At each end of an air outlet, a hand-tilted vane needs a pivot and a stop. Datum: the pivot axis, and the end panel's inner face, from which distances run toward the vane.

The vane's end piece has its face at 12.3 mm. From it a 7.8 mm pin on the axis reaches back to 5 mm, and a 6 mm peg, 17 mm above the axis, reaches back to 9 mm. A washer stack 1.3 mm high and 14 mm across fills the gap in front of the support and presses with 20 N. An 11 mm washer, 0.8 mm thick, and a screw head 2.9 mm high sit on the pin's tip and must be covered.

The panel has holes for 3.5 mm tapping screws, driven from outside, 13 mm below the axis and 10 mm to each side. The outlet's front wall is 19.5 mm from the axis, the rear wall 33.7 mm.

Travel is 30° each way. A push on the vane can put 51 N on the peg. Indoor air, 16,000 a year.

The support stands in the air stream, so it should be small and smooth. I make it a shallow ABS box, 52 × 35 mm and 11 mm deep, open toward the panel. The 52 mm stand upright. Half the width, 17.5 mm, leaves 2 mm to the outlet's front wall.

The depth follows from the stack. The face must be at 11 mm for the 1.3 mm washers to fit. Inside, washer and screw head end 1.3 mm short of the panel, so they are covered and can turn.

The pivot hole is 8.1 mm and runs through a boss to 6 mm depth, which gives the pin a longer bearing than the 2 mm wall. The peg runs in a curved slot 6.4 mm wide. Its ends stop the vane at 30°. There, 51 N on 6 × 2 mm is about 4 MPa.

Two bosses with 2.7 mm pilot holes take the panel screws. Injection moulding with 1° of draft on the walls forms all of this without slides.

CAD program (FreeCAD, mm):

```python
"""Vane support.

The pivot axis is z: z = 0 is the face toward the vane, z = 11 the end panel's inner face. x points up.
WEB and SUPPORT_X are the distances of panel and face from the middle of the product.
"""

from math import cos, radians, sin, tan
import FreeCAD as App
import Part
from FreeCAD import Vector

WALL, DRAFT = 2, 1  # mouldings
PILOT = {2.9: 2.3, 3.5: 2.7, 4.2: 3.2}
WEB = 438
SWING = 30
SUPPORT_X, SUPPORT_SIZE = 427, (52, 35)
PIN_D, PIN_L, PEG_D, PEG_R = 7.8, 6, 6, 17
SUPPORT_SCREWS = [(-13, -10), (-13, 10)]


def boss(d, z0, z1, places=((0, 0),), draft=DRAFT):
    """Round bosses, or cored holes, that taper from d at z0 toward z1."""
    height = abs(z1 - z0)
    return [
        Part.makeCone(
            d / 2,
            d / 2 - height * tan(radians(draft)),
            height,
            Vector(x, y, z0),
            Vector(0, 0, 1 if z1 > z0 else -1),
        )
        for x, y in places
    ]


depth = WEB - SUPPORT_X


def block(inset):
    """The support's outline, moved in by inset and drawn down from the rim."""
    radius = 1
    x, y = SUPPORT_SIZE[0] / 2 - inset, SUPPORT_SIZE[1] / 2 - inset
    cx, cy = x - radius, y - radius  # axes of the corners
    height = depth - inset
    lean = height * tan(radians(DRAFT))

    # two crossing bars carry the flat sides, quarter cones fill the corners
    along_x = Part.makePolygon([
        Vector(-cx, -y + lean, inset),
        Vector(-cx, y - lean, inset),
        Vector(-cx, y, depth),
        Vector(-cx, -y, depth),
        Vector(-cx, -y + lean, inset),
    ])
    along_y = Part.makePolygon([
        Vector(-x + lean, -cy, inset),
        Vector(x - lean, -cy, inset),
        Vector(x, -cy, depth),
        Vector(-x, -cy, depth),
        Vector(-x + lean, -cy, inset),
    ])
    bar_x = Part.Face(along_x).extrude(Vector(2 * cx, 0, 0))
    bar_y = Part.Face(along_y).extrude(Vector(0, 2 * cy, 0))
    quarter = Part.makeCone(
        radius - lean, radius, height, Vector(0, 0, 0), Vector(0, 0, 1), 90
    )
    corners = [
        quarter.rotated(Vector(0, 0, 0), Vector(0, 0, 1), angle).translated(
            Vector(px, py, inset)
        )
        for px, py, angle in [
            (cx, cy, 0), (-cx, cy, 90), (-cx, -cy, 180), (cx, -cy, 270)
        ]
    ]
    return bar_x.multiFuse([bar_y] + corners).removeSplitter()


support = block(0).cut(block(WALL))
floor_edges = [
    edge
    for edge in support.Edges
    if all(abs(vertex.Z - WALL) < 0.1 for vertex in edge.Vertexes)
]
support = support.makeFillet(0.5, floor_edges)
support = (
    support.fuse(boss(PIN_D + 4, WALL, PIN_L))
    .cut(boss(PIN_D + 0.3, 0, PIN_L, draft=0.5))
    .fuse(boss(7.4, WALL, depth, SUPPORT_SCREWS))
    .cut(boss(PILOT[3.5], depth, 1.5, SUPPORT_SCREWS, 0.5))
)

# the slot's ends stop the vane
swing = radians(SWING - 0.7)
slot_r = (PEG_D + 0.4) / 2
inner, outer = PEG_R - slot_r, PEG_R + slot_r
inner_x, inner_y = inner * cos(swing), inner * sin(swing)
outer_x, outer_y = outer * cos(swing), outer * sin(swing)
end_x = PEG_R * cos(swing) - slot_r * sin(swing)
end_y = PEG_R * sin(swing) + slot_r * cos(swing)
arcs = [
    Part.Arc(Vector(inner_x, -inner_y, 0), Vector(inner, 0, 0), Vector(inner_x, inner_y, 0)),
    Part.Arc(Vector(inner_x, inner_y, 0), Vector(end_x, end_y, 0), Vector(outer_x, outer_y, 0)),
    Part.Arc(Vector(outer_x, outer_y, 0), Vector(outer, 0, 0), Vector(outer_x, -outer_y, 0)),
    Part.Arc(Vector(outer_x, -outer_y, 0), Vector(end_x, -end_y, 0), Vector(inner_x, -inner_y, 0)),
]
slot = Part.Face(Part.Wire([arc.toShape() for arc in arcs])).extrude(Vector(0, 0, WALL))

result = support.cut(slot).removeSplitter()
Part.show(result)
```
